A contact housing in a moulded connector has open chambers on both broad faces. This piece closes one face, so that PVC injected over the housing can't get in. Heights are from the housing's mid-plane and lengths from the connector's mating face. The housing's face is at 8.5 mm. In it is a recess 22.5 mm wide with its land at 6.8 mm, running from 3.55 mm to the open rear at 31 mm. Holes of 2.54 mm go down from the land 9.2 mm to each side, at 24 and 28.2 mm. Cores of 3.9 mm pass out through the rear wall, 29 to 31 mm, at a height of 4 mm and 3.25 mm to each side. There the wall is cut away 13.7 mm wide, from the land down to 4 mm, and half-round seats of 3.7 mm below that take the cores' inner halves. The second face has one core only, and a half-round boss of 1.8 mm radius fills the other place. With two per connector, 400,000 are used a year.

The melt pushes inward, so I let it do the sealing: a 1.7 mm plate lies sunk on the land, flush with the housing, and pressure only seats it harder. It is 22.4 mm wide, 0.05 mm clear a side.

At the rear a flange reaches 2.8 mm down to the cores' middle. Two half-round notches of 3.7 mm pinch the 3.9 mm insulation. They are symmetrical, so the same piece fits both faces, where the boss fills the spare notch. That saves a second mould.

Until the PVC covers it, the piece needs only a light hold. Four pegs, 2.6 mm across and 4 mm long, press in with 0.06 mm of interference and have 0.3 mm chamfers to start them. The material is PA6-GF30 V0, for insulation and flame resistance. The mould parts at the flat back.

CAD program (FreeCAD, mm):

```python
"""Housing cover. It lies sunk in the housing, so the melt can only press it harder on its land."""

import math

import FreeCAD as App
import Part
from FreeCAD import Vector

POLE_PITCH, EARTH_OFF = 13, 8
POLES = [(POLE_PITCH / 2, EARTH_OFF / 2), (-POLE_PITCH / 2, EARTH_OFF / 2), (0, -EARTH_OFF / 2)]
FAN_Z = 31
DRAFT = 0.6
BLADE_X = POLE_PITCH / 4
HOUSING_H = 17
HOUSING_Z = FAN_Z
REAR_Z = FAN_Z - 2
CHAMBER_H = 5.6
COVER_W, COVER_Z0, COVER_Z1, FLANGE_W, PLAY = 22.4, 3.6, HOUSING_Z - 0.1, 13.6, 0.05
COVER_Y = (EARTH_OFF + CHAMBER_H) / 2  # the land that a cover lies on
SEAL_D = 3.7  # housing and cover pinch each core's insulation to this
PEG_D = 2.6
PEG_L = 4
PEG_CHAMFER = 0.3
PEGS = [(x, z) for x in (-9.2, 9.2) for z in (24, 28.2)]
CHAMBERS = [(x + BLADE_X if x < 0 else x - BLADE_X, y) for x, y in POLES]
DOWN = Vector(0, -1, 0)


def drafted(width, z0, z1, y0, y1):
    """A block from y0 up to y1, full size at y1 and narrowed by the draft towards y0."""
    d = (y1 - y0) * math.tan(math.radians(DRAFT))
    x = width / 2
    return Part.makeWedge(-x + d, y0, z0 + d, z0, -x, x - d, y1, z1 - d, z1, x)


def lid():
    """A plate, and a flange that reaches down to the cores' middle."""
    plate = drafted(COVER_W, COVER_Z0, COVER_Z1, COVER_Y, HOUSING_H / 2)
    flange = drafted(FLANGE_W, REAR_Z, COVER_Z1 - PLAY, EARTH_OFF / 2, COVER_Y)
    seals = [
        Part.makeCylinder(SEAL_D / 2, HOUSING_Z - REAR_Z + 3, Vector(x, y, REAR_Z - 1))
        for x, y in CHAMBERS[:2]
    ]
    return plate.fuse(flange).cut(seals)


def peg(x, z):
    """A peg that points to -Y, with a chamfered tip."""
    r, length = PEG_D / 2, PEG_L - PEG_CHAMFER
    shank = Part.makeCylinder(r, length, Vector(x, COVER_Y, z), DOWN)
    tip = Part.makeCone(r, r - PEG_CHAMFER, PEG_CHAMFER, Vector(x, COVER_Y - length, z), DOWN)
    return shank.fuse(tip)


pegs = [peg(x, z) for x, z in PEGS]
cover = lid().multiFuse(pegs).removeSplitter()

result = cover
Part.show(result)
```
